- Bottom of a 35 kg indoor robot. It carries the battery pack (90 N) and sets the two wheel-carrying side plates in line with each other.
- Datum: x aft and y sideways from the box's centre.
- Side plates: 6 mm thick, inner faces at y ±160. Each has a notch 30.3 wide and 3 high at x 39, by which it must be placed.
- Rails 30 wide stand on it at y ±145, x 0 to 120, with M6 nuts at x 30 and 100.
- Left rear post: 30 square at (190, −145), M8 thread in its foot.
- Battery guides: M5 threads at x ±100, y ±113.
- M5 threads are wanted for the pack at (−85, ±82) and (162, ±82), and for the bumper at (−130, ±80).
- A castor swings about (250, 0) and sweeps a radius of 90.
- Dry, indoors. 50 a year.

The plate has to carry little but place much, so accuracy of outline and holes matters more than strength. Laser-cut 5052 sheet gives both in one cut.

Thickness is 3 mm, which fills the side plates' notches. Half the pack, 45 N, acts 92 mm inside the rails. Over a 200 mm strip that is 45 × 92 / (200 × 3² / 6) = 14 MPa.

A tab 30 mm wide on each edge enters the side plate's notch with 0.3 mm of play. Both tabs come from the same cut, so the axles line up without adjustment. The tabs stop 1 mm short of the plates' outer faces and have bevelled corners to lead them in.

The rear is cut out to a radius of 100 mm about the castor, 10 mm clear of it. The right rear corner carries no post and is cut away.

Three millimetres is thin for M5 threads that are used often. Six 6.4 mm holes take pressed-in steel nuts instead, and are drilled in a jig for a true fit.

The part in OpenSCAD (millimetres):

```openscad
// Floor plate.

$fn = 96;

SIDES = [-1, 1];
CLEAR_5 = 5.5;
CLEAR_6 = 6.6;
CLEAR_8 = 9;
BIG = 30;
PROFILE_R = 1.5;
PLATE = 3;
FRAME_W = 320;
RAIL_Y = (FRAME_W - BIG) / 2;
POST_X = 190;
POST_BACK = POST_X + BIG / 2;
FLOOR_FRONT = -150;
FLOOR_R = 15;
TAB_X = 39;
TAB_W = 30;
FLOOR_SCREW_X = [30, 100];
FLOOR_CUT = [[POST_BACK, 40], [135, FRAME_W / 2]];  // the right rear corner has no post, and is cut away
BUMPER_SCREWS = [for (s = SIDES) [-130, s * 80]];
SIDE_T = 6;
SWIVEL_X = 250;
SWEEP_R = 100;  // the floor plate's cut-out about the swivel
TRAY_W = 200;
EAR_Y = 82;
THUMB_X = -85;
PIN_X = 162;
THUMB_SCREWS = [for (s = SIDES) [THUMB_X, s * EAR_Y]];
TRAY_PINS = [for (s = SIDES) [PIN_X, s * EAR_Y]];
CLINCH_NUTS = concat(THUMB_SCREWS, TRAY_PINS, BUMPER_SCREWS);  // M5 self-clinching nuts in the floor plate
CLINCH_HOLE = 6.4;
GUIDE_Y = TRAY_W / 2 + 1;
GUIDE_W = 24;
GUIDE_SCREWS = [for (x = [-100, 100]) [x, GUIDE_Y + GUIDE_W / 2]];
eps = 0.01;


// Round holes, to be cut from a profile.
module holes(points, d) {
    for (p = points)
        translate(p) circle(d = d);
}

module rounded(r) {
    offset(r = r) offset(delta = -r) children();
}

module outline() {
    rounded(FLOOR_R)
        difference() {
            polygon(concat(
                [[FLOOR_FRONT, -FRAME_W / 2], [POST_BACK, -FRAME_W / 2]],
                FLOOR_CUT,
                [[FLOOR_FRONT, FRAME_W / 2]]
            ));
            translate([SWIVEL_X, 0]) circle(SWEEP_R, $fn = 360);
        }
    // the corner under the post is sharper, like the post's profile
    translate([POST_X, -RAIL_Y])
        rounded(PROFILE_R) square(BIG, center = true);
}

module tab() {
    polygon([
        [-TAB_W / 2, -eps],
        [TAB_W / 2, -eps],
        [TAB_W / 2, SIDE_T - 2],
        [TAB_W / 2 - 1, SIDE_T - 1],
        [1 - TAB_W / 2, SIDE_T - 1],
        [-TAB_W / 2, SIDE_T - 2]
    ]);
}

module plan() {
    difference() {
        union() {
            outline();
            for (s = SIDES)
                translate([TAB_X, s * FRAME_W / 2]) rotate(90 - 90 * s) tab();
        }
        holes([[POST_X, -RAIL_Y]], CLEAR_8);
        holes([for (x = FLOOR_SCREW_X, s = SIDES) [x, s * RAIL_Y]], CLEAR_6);
        holes([for (p = GUIDE_SCREWS, s = SIDES) [p[0], s * p[1]]], CLEAR_5);
        holes(CLINCH_NUTS, CLINCH_HOLE);
    }
}

linear_extrude(PLATE) plan();
```
